Ahead of a julienne cutter's slicing edge, this piece scores the vegetable into strips 2.5 to 4 mm wide, over a width of at least 30 mm, and sets the slice to 2 mm. It is fixed to the face away from the food of a hardened steel bar, 50 mm long, 3.15 mm wide and 0.6 mm thick, whose edge borders a slot 40 mm long and 5.5 mm wide; in use the bar slopes at 60° to the food's surface, dipping towards the slot, and the slice comes out right when the food rides on a line 1.2 mm out from the bar's edge, in the plane of that face. The scores must go deeper than the slice, the whole cut drags with up to 35 N, and 300,000 pieces a year have to stay sharp through daily dishwashing.

Thin knives push less food aside, so the comb is 0.3 mm strip of 420 stainless, stamped and folded in a progressive die, hardened and then sharpened. Twelve tabs at 3.25 mm pitch are folded up square and pass through the slot. Between them a zigzag of blunt teeth stays flat, and its tips ride on the food.

Each knife stands 1.4 mm high and reaches 2.08 mm ahead of the tips, so it scores 2.08 × sin 60° + 1.4 × cos 60° = 2.5 mm deep, 0.5 mm below the slice. All the knife edges lie in one plane parallel to the back, so a profiled wheel sharpens them in one straight pass. A small relief ends each fold.

The knives' heels butt against the bar's edge and locate the comb. Its flat back, 3 mm of the 4.2 mm width, lies on the bar, with four 1.2 mm dimples as laser weld spots. The drag pries the comb off the bar about its back edge, which lies 1.5 mm behind the spots and 4.9 mm above the middle of the scores: 35 N × 4.9 / 1.5 = 114 N, and over about 4 mm² that is 29 MPa, which the spots hold easily. Welded 420 is brittle, so a weaker pulse then tempers each spot.

CAD program (CadQuery, mm):

```python
"""Comb. Flat; x runs from the tips of its teeth to its back, and the knives stand on the bar's side, +z."""

import cadquery as cq
from math import cos, radians, sin, tan

BAR_SLOPE = 45
BEVEL = 30
SLICE, SCORE = 2, 0.5  # thickness of the strips, and how much deeper the knives cut
COMB_L = 41.5
COMB_W = 4.2
SPOT_YS, SPOT_X, SPOT_D, SPOT_H = (-16, -6.5, 6.5, 16), 2.7, 1.2, 0.04  # weld dimples, which melt into the bar
KNIVES, KNIFE_PITCH, KNIFE_BASE = 12, 3.25, 1.2
NOTCH_ROOT, NOTCH_LAND, RELIEF_W = 1.7, 0.2, 0.4  # the zigzag is blunted to leave room for its punch
COMB_T, COMB_R, KNIFE_H = 0.3, 0.45, 1.4
RAKE = radians(2 * BAR_SLOPE - BEVEL)
KNIFE_REACH = (SLICE + SCORE - KNIFE_H * cos(RAKE)) / sin(RAKE)
KNIFE_HEEL = KNIFE_H / tan(RAKE)
KNIFE_BEVEL_H = COMB_T / tan(radians(BEVEL))
KNIFE_YS = [(i - (KNIVES - 1) / 2) * KNIFE_PITCH for i in range(KNIVES)]
FOLD_Y = COMB_R + COMB_T / 2


def comb_notch():
    """What a knife on y = 0 and its relief leave open in the comb."""
    back = KNIFE_BASE + RELIEF_W
    corners = [(0, NOTCH_LAND - KNIFE_PITCH), (back, -NOTCH_ROOT), (back, NOTCH_LAND), (KNIFE_BASE, NOTCH_LAND), (KNIFE_BASE, 0), (0, 0)]
    return [(x, FOLD_Y + y) for x, y in corners]


def knife_outline():
    """A knife above its fold. Its edge is parallel to the comb's face, so a wheel runs right through."""
    return [(KNIFE_BASE, COMB_R), (KNIFE_HEEL, KNIFE_H), (-KNIFE_REACH, KNIFE_H), (KNIFE_H - COMB_R - KNIFE_REACH, COMB_R)]


# Fold, blade and bevel
fold = (
    cq.Workplane("XZ", origin=(0, FOLD_Y, 0))
    .rect(KNIFE_BASE, -COMB_T, centered=False)
    .revolve(90, (0, COMB_R), (-1, COMB_R))
)
blade = cq.Workplane("XZ").polyline(knife_outline()).close().extrude(COMB_T / 2, both=True)
bevel = (
    cq.Workplane("YZ")
    .polyline([(-COMB_T / 2, KNIFE_H - KNIFE_BEVEL_H), (COMB_T / 2, KNIFE_H), (-COMB_T / 2, KNIFE_H)])
    .close()
    .extrude(KNIFE_REACH, both=True)
)
knife = fold.union(blade).cut(bevel)

comb = cq.Workplane("XY", origin=(0, 0, -COMB_T)).box(COMB_W, COMB_L, COMB_T, centered=(False, True, False))
notch = cq.Workplane("XY").polyline(comb_notch()).close().extrude(-COMB_T)
for y in KNIFE_YS:
    comb = comb.cut(notch.translate((0, y, 0))).union(knife.translate((0, y, 0)))

# Weld dimples
spots = (
    cq.Workplane("XY")
    .pushPoints([(SPOT_X, y) for y in SPOT_YS])
    .circle(SPOT_D / 2)
    .extrude(SPOT_H, taper=45)
)
result = comb.union(spots).cut(spots.translate((0, 0, -COMB_T)))
```
